- Closes one end of a cart's upper tray, backs the moulded end cap, and carries a stereo camera pair.
- Datum: middle of the top edge, on the outer face; x across, y up.
- Tray: a channel 570 wide outside. Its floor's top is at y = -63 and its sides reach y = 0.
- Cap: six M5 fixing points at (±182, -27), (±122, -74) and (±144, -74). Its open back reaches y = -114 as far as x = ±238, rises from there to y = -91 at x = ±253, and runs level to its sides at x = ±309. Beyond x = ±285 the covers of the cart's posts close it.
- Camera bar, about 0.5 kg with cameras: two M5 at (±18, -50) and two 4 mm dowels at (±33, -50). The cameras must keep their aim.
- Network switch: two M4 at (-164, -42) and (-120, -42).
- Cables with their plugs on pass at x = ±230 to ±255, 30 to 40 below the top edge.
- Indoors; 600 a year.

The job is a flat wall with accurately placed holes, so I cut it from 3 mm 5052 sheet by laser, with no bends. It is welded across the tray's end and coated with it.

The plate is 570 wide, as the tray is, and 90 high. In the middle it reaches down to 113, following the cap's outline 1 mm inside, so that it closes the cap's back and stays hidden.

Six 5 mm holes take pressed-in studs for the cap, and two of 6.4 take clinch nuts for the camera bar, so nobody needs a spanner behind the plate. One dowel has a round 4.2 hole and the other a 6 x 4.2 slot: the first locates the bar and the second only keeps it from turning, so their spacing can't jam.

The cables get two notches, 40 wide and 45 deep. They are open at the top, so that a cable is laid in with its plug on.

The part in CadQuery (millimetres):

```python
"""Upper end member. Closes the back of the upper cap and carries the camera bar.

The origin is at the middle of the top edge, but on the inner face: z points outward, and the outer face is z = 3.
"""

import cadquery as cq

SHEET = 3
FRAME_X = 285
BUTTON_NOTCH_X, BUTTON_NOTCH_W, BUTTON_NOTCH_H = 240, 40, 45
CAP_H = 88
CAP_R = 6
CHIN_H = 114
CHIN_X = 268
CHIN_SIDE = 30
WELLS = ((-182, -27), (182, -27))
SCOOP_SCREWS = tuple((side * x, -74) for side in (-1, 1) for x in (122, 144))  # a pair on each side
CAP_SCREWS = WELLS + SCOOP_SCREWS
CAMERA_Z = -56
BAR_SCREWS, BAR_DOWELS = ((-18, 6), (18, 6)), ((-33, 6), (33, 6))
BAR_DOWEL_HOLE, BAR_DOWEL_SLOT = 4.2, 6  # one dowel locates, the other clocks
NET_SWITCH_AT = (-142, -42)
NET_SWITCH_HOLES = ((-22, 0), (22, 0))
NET_SWITCH_SCREWS = [(NET_SWITCH_AT[0] + x, NET_SWITCH_AT[1] + z) for x, z in NET_SWITCH_HOLES]
CLEAR = {3: 3.4, 4: 4.5, 5: 5.5, 6: 6.6, 8: 9}
CLINCH = {4: (5.4, 7.9, 2), 5: (6.4, 8.7, 2), 8: (10.5, 12.7, 5.5)}  # hole, body, height
SIDES = (-1, 1)


def chin(x, low, inset):
    """The chin plate, with round corners, set in evenly all round."""
    return (
        cq.Workplane("XY")
        .polyline([(-x, 20 - CAP_H), (CHIN_SIDE - x, -low), (x - CHIN_SIDE, -low), (x, 20 - CAP_H)])
        .close()
        .offset2D(-inset)
        .extrude(SHEET)
        .edges("|Z")
        .fillet(CAP_R - inset)
    )


button_notches = (
    cq.Workplane("XY")
    .pushPoints([(side * BUTTON_NOTCH_X, 0) for side in SIDES])
    .rect(BUTTON_NOTCH_W, 2 * BUTTON_NOTCH_H)
    .extrude(SHEET)
    .edges("|Z")
    .fillet(6)
)

bar_screws = [(x, CAMERA_Z + z) for x, z in BAR_SCREWS]
bar_dowels = [(x, CAMERA_Z + z) for x, z in BAR_DOWELS]

member = (
    cq.Workplane("XY")
    .box(2 * FRAME_X, CAP_H + 2, SHEET, centered=(True, False, False))
    .translate((0, -(CAP_H + 2), 0))
    .union(chin(CHIN_X, CHIN_H, 1))
    .cut(button_notches)
)

result = (
    cq.Workplane("XY")
    .add(member)
    .pushPoints(CAP_SCREWS)
    .circle(5 / 2)
    .cutThruAll()
    .pushPoints(bar_screws)
    .circle(CLINCH[5][0] / 2)
    .cutThruAll()
    .pushPoints(NET_SWITCH_SCREWS)
    .circle(CLEAR[4] / 2)
    .cutThruAll()
    .pushPoints(bar_dowels[:1])
    .circle(BAR_DOWEL_HOLE / 2)
    .cutThruAll()
    .pushPoints(bar_dowels[1:])
    .slot2D(BAR_DOWEL_SLOT, BAR_DOWEL_HOLE)
    .cutThruAll()
)
```
